- Job: the upright of a pedestal that carries a take-out robot on an injection moulding machine. It joins a foot plate to a head plate.
- Datum: centre of the foot plate's upper face; x runs along the robot's beam.
- Foot plate: 400 x 300 mm, M20 bolts at x ±140, y ±87.5.
- Head plate: 400 x 200 mm, its underside 250 mm above the datum. M16 screws enter from below; the nearest are at x ±130, y ±50, with 30 mm washers that need room for a key.
- Both plates have a 40 mm hole in the middle.
- Loads: 8 kN m bending in the x-z plane, 2 kN m in the y-z plane, 3 kN m twist about the vertical, 4 kN weight.
- Indoors, oil mist.
- 150 a year.

Bending and twist come together, so the column is a closed tube: 200 x 150 x 8 mm, with the long side along x, where most of the bending acts. Its section modulus is about 290,000 mm³, so 8 kN m gives 28 N/mm²; the 2 kN m across it add 8 N/mm². The twist adds 3,000,000 / (2 x 192 x 142 x 8) = 7 N/mm² of shear. Mild steel S235 is ample and welds well.

The wall stands at x = 100 and the nearest washers begin at x = 115. That leaves 15 mm for the weld and the key; a wider tube would use it up.

The piece is sawn square from stock section to 250 mm and welded to both plates. It needs no holes of its own, since the plates' middle holes vent it during stress relief. Flatness comes from grinding the plates afterwards.

The model, in CadQuery:

```python
"""Pedestal column."""

import cadquery as cq

BEAM_H = 150
BEAM_TOP = 475  # the face of the rail bed
BED, SKIM = (3400, 160, 12), 0.5  # the bright flat bar that carries rails and racks, and what is ground off it after welding
BED_T = BED[2] - SKIM
BEAM_UNDER = BEAM_TOP - BED_T - BEAM_H
FOOT = (400, 300, 25 - SKIM)
PEDESTAL_HEAD = (400, 200, 20 - SKIM)
PAD = (400, 160, 20 - SKIM)
COLUMN = (200, 150, 8)
COLUMN_H = BEAM_UNDER - FOOT[2] - PEDESTAL_HEAD[2] - PAD[2]

width, depth, wall = COLUMN
bore = (
    cq.Workplane("XY")
    .rect(width - 2 * wall, depth - 2 * wall)
    .extrude(COLUMN_H)
    .edges("|Z")
    .fillet(wall)
)
column = (
    cq.Workplane("XY")
    .rect(width, depth)
    .extrude(COLUMN_H)
    .edges("|Z")
    .fillet(2 * wall)
    .cut(bore)
)

result = column
```
